People turn a small cabinet key by this grip, and carry the spare on the same ring. It is fixed for good to a 2 mm thick metal key. Lengths are from the key's shoulder, which rests on the face of the lock's plug.

- The key's neck is 8 mm wide. Its end is a plate 18 mm wide, from 11 to 20 mm, with two 3 mm holes 10 mm apart across the key.
- The grip must leave the first 9 mm free.
- Turning the lock takes 50 N mm with finger and thumb.
- A split ring of 0.8 mm wire, 18 mm across, passes through two of these grips and must swing freely.
- It must not pull off or twist on the metal.

Two go with each cabinet, 20,000 a year in all. They are handled daily and carried in pockets.

Moulding ABS straight over the metal plate fixes the grip without glue or rivets: the plastic runs through the two holes and locks it. The mould parts in the key's middle plane.

The head is 22 mm wide and 23 mm long. At that width, 50 N mm needs only 50 / 22 = 2.3 N from each finger. It is 4.5 mm thick over the plate, which leaves 1.25 mm of plastic on each face, and thins to 2.5 mm at the rounded end, where no metal lies inside. A raised frame on both faces, about 0.5 mm high, gives the fingers an edge.

The eye for the ring is a curved slot, 4 mm wide, that follows the round end and leaves a 2.3 mm rim. The ring can slide along it and hang at either end. The slot stays clear of the metal plate, so the ring bears only on plastic.

The part in CadQuery (millimetres):

```python
"""Key head."""

from math import cos, radians, sin
import cadquery as cq

EDGE_R = 0.4
CORNER_R = 1
PLAY = 0.2
KEY_T, NECK_W, NECK_L = 2, 8, 9
TANG_L, TANG_W, TANG_HOLE, TANG_PITCH = 9, 18, 3, 10
HEAD_W, HEAD_L, HEAD_T, BOW_R, BOW_T = 22, 23, 4.5, 10.5, 2.5
EYE_R, EYE_W, EYE_ANGLE = 6.2, 4, 62
PANEL_W, PANEL_L, PANEL_AT, PANEL_RIM, PANEL_H = 17.5, 8, 6.5, 1.5, 0.6
BOW_X = NECK_L + HEAD_L - BOW_R
PANEL_X = NECK_L + PANEL_AT


def make_key():
    """The neck and tang of the key, which the head encloses."""
    tang = (
        cq.Workplane(origin=(PANEL_X, 0, 0))
        .box(TANG_L, TANG_W, KEY_T)
        .edges("|Z")
        .fillet(CORNER_R)
    )
    return (
        cq.Workplane()
        .box(PANEL_X, NECK_W, KEY_T, centered=(False, True, True))
        .union(tang)
        .edges("|Z")
        .filter(lambda e: abs(abs(e.Center().y) - NECK_W / 2) < PLAY)
        .fillet(EDGE_R)
        .faces(">Z")
        .workplane(origin=(PANEL_X, 0, 0))
        .rarray(1, TANG_PITCH, 1, 2)  # anchors the head
        .hole(TANG_HOLE)
    )


def eye_point(radius, angle):
    return BOW_X + radius * cos(radians(angle)), radius * sin(radians(angle))


key, tip = make_key(), NECK_L + HEAD_L + PLAY
eye_in, eye_out = EYE_R - EYE_W / 2, EYE_R + EYE_W / 2

# it thins toward the bow
side = (
    cq.Workplane("XZ")
    .moveTo(NECK_L, HEAD_T / 2)
    .threePointArc((PANEL_X + TANG_L / 2, HEAD_T / 2), (tip, BOW_T / 2))
    .lineTo(tip, -BOW_T / 2)
    .threePointArc((PANEL_X + TANG_L / 2, -HEAD_T / 2), (NECK_L, -HEAD_T / 2))
    .close()
    .extrude(HEAD_W, both=True)
)

# a raised frame on each side
panel = (
    cq.Workplane(origin=(PANEL_X, 0, 0))
    .rect(PANEL_L - 2 * PANEL_RIM, PANEL_W - 2 * PANEL_RIM)
    .extrude(HEAD_T, both=True)
    .edges("|Z")
    .fillet(EDGE_R)
)
frame = (
    cq.Workplane(origin=(PANEL_X, 0, 0))
    .rect(PANEL_L, PANEL_W)
    .extrude(HEAD_T / 2 + PANEL_H, both=True)
    .edges("|Z")
    .fillet(CORNER_R)
    .cut(panel)
)

head = (
    cq.Workplane()
    .moveTo(BOW_X, BOW_R)
    .lineTo(NECK_L, HEAD_W / 2)
    .lineTo(NECK_L, -HEAD_W / 2)
    .lineTo(BOW_X, -BOW_R)
    .threePointArc((BOW_X + BOW_R, 0), (BOW_X, BOW_R))
    .close()
    .moveTo(*eye_point(eye_out, -EYE_ANGLE))
    .threePointArc((BOW_X + eye_out, 0), eye_point(eye_out, EYE_ANGLE))
    .tangentArcPoint(eye_point(eye_in, EYE_ANGLE), relative=False)
    .threePointArc((BOW_X + eye_in, 0), eye_point(eye_in, -EYE_ANGLE))
    .tangentArcPoint(eye_point(eye_out, -EYE_ANGLE), relative=False)
    .close()
    .extrude(HEAD_T, both=True)
    .intersect(side)
    .edges("not(|Z or |Y)")
    .fillet(CORNER_R)
    .union(frame)
    .cut(key)
)

result = head
```
